In a robot joint, one hollow shaft links a frameless motor to a strain wave gear and carries the brake and encoder. It turns at 3,030 rpm with about 2 Nm. All positions count in mm from its gear end.

- Gear cam: bore 28, at 0 to 9.
- Lip seal, outside 22 x 3, inside the gear end; it runs on a fixed-length wire tube of diameter 16 that passes right through.
- Bearings 30 x 42 x 7 at 30 to 37 and 63 to 70; inner rings 33.8 outside.
- Rotor: bore 51, at 41.5 to 58.5, slid on from the brake end.
- Brake, from 74 to 79.2: two friction washers (bore 30 with two flats 28 apart), a loose star between them, and a wave spring pressing with 155 N. The stack must be held at both ends; the housing ends at 72.
- Encoder hub: bore 30, at 81.1 to 86.1, stopping on the shaft's end.

We need 6,000 a year.

Two newton metres hardly load a 30 mm shaft; true running and lasting seats decide it. I turn it from 42CrMo4 and grind the seats. An aluminium shaft would grow about 17 µm more than its steel bearings over 50 K.

The bore is 21 mm, 2.5 mm clear of the wire tube all round, and opens to 22 mm for the seal. Shoulders of 33.4 mm stop both bearings just under the height of their inner rings. A collar 3 mm thick stops the rotor, which is bonded on a 50.97 mm seat.

Two grooves of 28.6 mm take circlips that hold the brake stack against its spring. Two flats, 28 mm apart, drive the washers. They start halfway up the lower clip and run out at the shaft's end, so a plain cutter makes them.

The rotor's hub stays solid down to the bore. That is simple to turn, and costs some mass and inertia.

The part in FreeCAD (millimetres):

```python
"""Large motor shaft. Its gear end, from which the brief counts, lies at z = -63.7; the brake end points to +z."""

import FreeCAD as App
import Part
from FreeCAD import Vector

LEAD = 0.3  # lead-in chamfers
PRESS = 0.04
BEARING_GRIP = 0.012  # seats m5 on the shaft
COLLAR = 0.5
SEAL_W = 3
WAVE_SQUEEZE = 0.5  # wave washers are drawn so much higher than their room
FRICTION_T = 1
STAR_T = 1.2
READER_H = 0.9
READER_GAP = 2.5

# Large joint
out, wall, posts, pad_h = 65.2, 3.5, (20, 15, 15), 3
flange_t = 8
gear_l = 34
cam_l, cam_bore = 9, 28
stack_l, winding_h, rotor_bore = 13, 5.5, 51
shaft_d, shaft_bore = 30, 21
bearing_w, inner_ring_d, lip_t, bearing_plate_t = 7, 33.8, 2, 4
seal_d = 22
shaft_flats = 28
clip_t, clip_groove, clutch_spring = 1.5, 28.6, (42, 30.4, 0.45, 2.5)

# Levels. Origin where joint axis and port axis cross; output at -z, cap at +z
recess = flange_t - COLLAR
face_z = -out - recess
gear_z = face_z + flange_t
brim_z = gear_z + gear_l
seat_z = brim_z + bearing_plate_t
stack_z = seat_z + 1 + winding_h
stack_top = stack_z + stack_l
web_z = stack_top + winding_h + 1
deck_z = web_z + wall
hub_top = web_z + bearing_w + lip_t
clip_z = hub_top + 0.5
flats_z = clip_z + clip_t / 2
star_z = clip_z + clip_t + FRICTION_T
clutch_z = star_z + STAR_T + FRICTION_T
top_clip_z = clutch_z + clutch_spring[3] - WAVE_SQUEEZE
pad_z = deck_z + pad_h
board_z = pad_z + posts[0]
shaft_top = board_z - READER_H - READER_GAP  # level with the code disc's face


def half_section(points):
    """The (radius, z) outline of a round piece."""
    corners = [Vector(r, 0, z) for r, z in points]
    return Part.Face(Part.makePolygon(corners + corners[:1]))


def ring(outside, bore, length):
    return Part.makeCylinder(outside / 2, length).cut(Part.makeCylinder(bore / 2, length))


def shaft_ends():
    """The motor shaft's outline from each end up to the rotor's collar: gear end, brake end."""
    cam, r, step, rotor = (cam_bore + PRESS) / 2, (shaft_d + BEARING_GRIP) / 2, inner_ring_d / 2 - 0.2, (rotor_bore - 0.03) / 2
    low, collar = gear_z + 1, rotor + 1
    gear_end = [(cam - LEAD, low), (cam, low + 0.8), (cam, low + cam_l), (r - 0.2, low + cam_l), (r, low + cam_l + 0.5), (r, seat_z), (step, seat_z),
                (step, seat_z + 1.5), (collar, seat_z + 1.5)]
    brake_end = [(r - LEAD, shaft_top), (r, shaft_top - 0.5), (r, web_z), (step, web_z), (step, stack_top + 2), (rotor - LEAD, stack_top + 2),
                 (rotor, stack_top + 2 - LEAD), (rotor, stack_z - 2), (collar, stack_z - 2)]
    return gear_end, brake_end


def shaft_seal_seat():
    low = gear_z + 1
    return [(seal_d / 2 + 0.2, low), (seal_d / 2, low + 0.5), (seal_d / 2, low + SEAL_W), (shaft_bore / 2, low + SEAL_W)]


def clip_grooves():
    """Lower flank of each circlip groove; the spring presses the clips outward."""
    return [clip_z, top_clip_z - 0.1]


gear_end, brake_end = shaft_ends()
outline = half_section([*gear_end, *brake_end[::-1], (shaft_bore / 2, shaft_top), *shaft_seal_seat()[::-1]])
piece = outline.revolve(Vector(0, 0, 0), Vector(0, 0, 1), 360)

for z in clip_grooves():
    piece = piece.cut(ring(shaft_d + 2, clip_groove, clip_t + 0.1).translated(Vector(0, 0, z)))

# two flats drive the friction washers
for x in (shaft_flats / 2, -shaft_flats / 2 - shaft_d):
    piece = piece.cut(Part.makeBox(shaft_d, shaft_d, shaft_d, Vector(x, -shaft_d / 2, flats_z)))

result = piece
Part.show(result)
```
